- Needed: 400 a year, for the chain drive of a wall saw's mast.
- Job: steady the free end of an idler wheel's bolt. The other end is screwed into a second ear.
- Datum: the idler's axis. The roof of the mast's bent head lies 39 mm above it and the rear wall's face 37 mm behind it. The bend between them has a 3 mm inside radius.
- A spacer tube of 14 mm outside diameter surrounds the bolt here. It must stay free to slide endwise, so that the bolt clamps the idler's hub and doesn't draw the ears together.
- Load: the idler is pulled down with 2.2 kN at peak, and a third of it comes here.
- A moving clamp rises to 27 mm below the axis.
- Brick dust; painted with the mast.

About 730 N hangs on a hole near a corner of bent sheet. An 8 mm S235 plate welded along both the roof and the rear wall carries it in its own plane.

The hole is 14.5 mm, which leaves the 14 mm spacer free to slide. Round it the nose has a 13 mm radius, so 5.75 mm of steel remains below the hole. That is about 8 MPa over the two sides. The nose also ends 14 mm above the moving clamp.

The rear edge is 35 mm long and the top edge 38 mm. The corner between them is cut off by 4 mm to clear the bend's radius.

The outline is laser-cut. The hole is finished after welding, in line with the other ear, because welding would pull it out of true.

The model, in CadQuery:

```python
"""Plain ear."""

import math

import cadquery as cq

MAST_TOP = 1535
MAST_FRONT = 403
MAST_ANGLE = (28, 45)
MAST_T = 3
MAST_BACK = MAST_FRONT + MAST_ANGLE[1]
MAST_FACE = MAST_BACK - MAST_T
CHAIN_PITCH = 9.525
CHAIN_SPAN = 141
CHAIN_Y = 408
SPROCKET_Z = 150
IDLER_Z = SPROCKET_Z + CHAIN_SPAN * CHAIN_PITCH
EAR_T = 8
IDLER_SPACER = (14, 2.5, 21)
hole = IDLER_SPACER[0] + 0.5

back, top, front = MAST_FACE - CHAIN_Y, MAST_TOP - MAST_T - IDLER_Z, MAST_FRONT - CHAIN_Y
nose = [
    (13 * math.cos(math.radians(a)), 13 * math.sin(math.radians(a)))
    for a in (170, 170 + 118 / 2, 170 + 118)
]
ear = (
    cq.Workplane("XY")
    .moveTo(*nose[0])
    .threePointArc(nose[1], nose[2])
    .lineTo(back, 0)
    .lineTo(back, top - MAST_T - 1)
    .lineTo(back - MAST_T - 1, top)
    .lineTo(front, top)
    .close()
    .moveTo(0, 0)
    .circle(hole / 2)
    .extrude(EAR_T)
)

result = ear
```
